A cast cover closes the belt room on one side of a robot's forearm. The joint between cover and forearm needs a seal against grinding dust and spatter.

- Both faces are flat ovals with round ends, whose centres lie 212 mm apart.
- Forearm's rim: from 39 mm to 52 mm radius about those centres, with straight sides between. The cover's flange has the same outside and reaches further in.
- Six M3 screws. From the front centre, with x to the rear: x −22.75 and 234.75 at 39.4 mm above and below the centre line; x 106 at 45.5 mm above and below.
- The flange is 4 mm thick and the screws are up to 129 mm apart, so little force is available between them.
- The cover comes off for belt service, and the seal should be usable again.
- 0 to 45 °C, traces of grease; 400 a year.

With so few screws on a thin flange, the seal has to be soft and give way easily. Solid rubber does not: on the sheet's 8800 mm², a fifth takes about 1 MPa, or 9 kN, even if the faces slip, and several times that when they grip. Six M3 screws give some 10 kN at most. I use 1 mm sheet of soft closed-cell NBR sponge, which stands grease, and plan for it to be squeezed by a fifth. That takes about 0.05 MPa, or 440 N in all and 75 N a screw. Only the sponge stops the cover, so each screw is turned 0.4 of a turn past first contact, which is 0.2 mm at its pitch of 0.5 mm. So light a pull does not keep a screw from working loose; the six need a nylon patch on their threads. A loose sheet lifts off whole at service, which a bead of sealant would not.

The sheet is cut with a plotter's knife, so it needs no die at this volume. A laser would draw acid fumes from the PVC that most NBR sponge contains. Its inner edge follows the forearm's 39 mm rim and leaves the belt's room open. Its outer edge is at 51.5 mm, half a millimetre inside the castings, to leave the squeezed rubber some room.

That makes a band 12.5 mm wide. The 3.4 mm screw holes run near its middle, with more than 4 mm of rubber on either side.

The model, in build123d:

```python
"""Near gasket, drawn unsqueezed. The front centre lies at x = 0, z = 0. Here x runs forward, so the rear centre is at x = -212.
The sheet lies on the forearm's rim at y = -58, and reaches to y = -59."""

import math
from dataclasses import dataclass, replace
from functools import cache
from build123d import *

FLOOR = Location()
PITCH = {3: 0.5, 4: 0.7, 5: 0.8, 6: 1, 8: 1.25, 10: 1.5, 12: 1.75}
CLEARANCE = {3: 3.4, 4: 4.5, 5: 5.5, 6: 6.6, 8: 9, 10: 11}
COUNTERBORE = {3: 6.5, 4: 8, 5: 10, 6: 11, 8: 15, 10: 18}
CAP_HEAD = {3: (5.5, 2.5), 4: (7, 3), 5: (8.5, 4), 6: (10, 5), 8: (13, 6), 10: (16, 8)}  # ISO 4762: head, key
HEX_HEAD = {8: (13, 5.3)}  # ISO 4017: flats, height
BUTTON_HEAD = {3: (5.7, 1.65, 2), 4: (7.6, 2.2, 2.5), 5: (9.5, 2.75, 3)}  # ISO 7380: head, height, key


def polar(radius, angle, centre=(0, 0)):
    return centre[0] + radius * math.cos(math.radians(angle)), centre[1] + radius * math.sin(math.radians(angle))


def along_y(x=0, y=0, z=0, way=1):
    """A frame whose z runs along +y, or along -y."""
    return Location(Plane((x, y, z), (1, 0, 0), (0, way, 0)))


def side(y):
    """The plane for a side view (x, z) at y. It looks toward -y."""
    return Plane.XZ.offset(-y)


@dataclass(frozen=True)
class Screws:
    """A pattern of like screws. Each place lies under a head, with the shank along its -z; grip is the thickness clamped."""

    m: int
    length: float
    grip: float
    places: list
    standard: str = "ISO4762"

    def on(self, frame):
        return replace(self, places=[frame * p for p in self.places])

    def copies(self, frame=FLOOR):
        return [frame * p * make_screw(self.standard, self.m, self.length) for p in self.places]

    @property
    def depth(self):
        """Of the thread that takes them."""
        return math.ceil(self.length - self.grip + 1.5 * PITCH[self.m])

    def threads(self, depth=None):
        ends = [[tuple((p * Pos(0, 0, -z)).position) for z in (self.grip, self.grip + (depth or self.depth))] for p in self.places]
        return [{"male": False, "d": self.m, "pitch": PITCH[self.m], "from": a, "to": b} for a, b in ends]


def on_side(y, points, way):
    return [along_y(x, y, z, way) for x, z in points]


CHEEK_OUT = 58
NEAR_R, NEAR_LONG, NEAR_POCKET, NEAR_SCREW_R = 52, 212, 39, 45.5
COVER_FLANGE = 4
GASKET = 1  # squeezed by a fifth
COVER_SEAT = CHEEK_OUT + 0.8 * GASKET


def cover_screws(long, radius, way):
    ends = [polar(radius, a) for a in (60, -60)] + [polar(radius, a, (-long, 0)) for a in (120, -120)]
    head = COVER_SEAT + COVER_FLANGE
    return Screws(3, 10, head - CHEEK_OUT, on_side(way * head, [*ends, (-long / 2, radius), (-long / 2, -radius)], way), "ISO7380")


NEAR_COVER_SCREWS = cover_screws(NEAR_LONG, NEAR_SCREW_R, -1)
CONE_TIP = 1.5


def cornered(points):
    """An outline in which each point with a third number is chamfered by it."""
    out = []
    for k, (u, v, *cut) in enumerate(points):
        here = Vector(u, v)
        ways = [(Vector(*points[n][:2]) - here).normalized() for n in (k - 1, (k + 1) % len(points))] if cut else [Vector()]
        out += [tuple(here + way * (cut[0] if cut else 0))[:2] for way in ways]
    return out


def outline(points, plane=Plane.XY):
    """A sketch through points; each point with a third number is rounded by it."""
    area = sum(a[0] * b[1] - a[1] * b[0] for a, b in zip(points, [*points[1:], points[0]]))
    with BuildSketch(plane) as sketch:
        Polygon(*[p[:2] for p in points[:: 1 if area > 0 else -1]], align=None)
        for u, v, *radius in points:
            if radius:
                fillet(sketch.vertices().sort_by_distance((u, v, 0))[0], radius[0])
    return sketch.sketch


def oval(long, radius, plane):
    with BuildSketch(plane) as sketch:
        with Locations((-long / 2, 0)):
            SlotCenterToCenter(long, 2 * radius)
    return sketch.sketch


def turn(profile, places=(FLOOR,), mode=Mode.ADD):
    """Revolves a profile of (diameter, z) or (diameter, z, chamfer) about the z of each place."""
    with BuildPart(mode=Mode.PRIVATE) as round_part:
        revolve(outline(cornered([(d / 2, *rest) for d, *rest in profile]), Plane.XZ), Axis.Z)
    with Locations(*places):
        add(round_part.part, mode=mode)


def clear(screws, sink=0):
    """Clearance holes, with counterbores that reach sink above the seats."""
    d, head = CLEARANCE[screws.m], COUNTERBORE[screws.m]
    top = [(0, sink), (head, sink), (head, 0)] if sink else [(0, 0)]
    turn([*top, (d, 0), (d, -screws.grip), (0, -screws.grip)], screws.places, Mode.SUBTRACT)


def hexagon(flats, z0, z1, mode=Mode.ADD):
    with BuildSketch(Plane.XY.offset(z0)) as sketch:
        RegularPolygon(flats / 2, 6, major_radius=False)
    extrude(sketch.sketch, z1 - z0, mode=mode)


@cache
def make_screw(standard, m, length):
    tip = min(0.12 * m, 0.6)
    shank = [(0, -length), (m, -length, tip), (m, 0)]
    with BuildPart() as screw:
        if standard == "ISO4762":
            head, key = CAP_HEAD[m]
            turn([*shank, (head, 0), (head, m, m / 10), (0, m)])
            hexagon(key, 0.45 * m, m, Mode.SUBTRACT)
        elif standard == "ISO7380":
            head, high, key = BUTTON_HEAD[m]
            turn([*shank, (head, 0), (head, 0.15 * high), (0.9 * head, 0.4 * high), (0.7 * head, 0.75 * high), (1.25 * key, high), (0, high)])
            hexagon(key, 0.35 * high, high, Mode.SUBTRACT)
        elif standard == "ISO4017":
            turn([*shank, (0, 0)])
            hexagon(HEX_HEAD[m][0], 0, HEX_HEAD[m][1])
        else:
            point = [(0, -length), (CONE_TIP, -length), (m, (m - CONE_TIP) / 2 - length), (m, 0)]
            turn([*(point if standard == "ISO4027" else shank), (0, 0)])
            hexagon(m / 2, -0.39 * min(length, 1.5 * m), 0, Mode.SUBTRACT)
    return screw.part


long = NEAR_LONG
radius = NEAR_R
pocket = NEAR_POCKET
way = -1
screws = NEAR_COVER_SCREWS

with BuildPart() as sheet:
    extrude(oval(long, radius - 0.5, side(way * CHEEK_OUT)), -way * GASKET)
    extrude(oval(long, pocket, side(way * CHEEK_OUT)), -way * GASKET, mode=Mode.SUBTRACT)
    clear(screws)

result = sheet.part
```
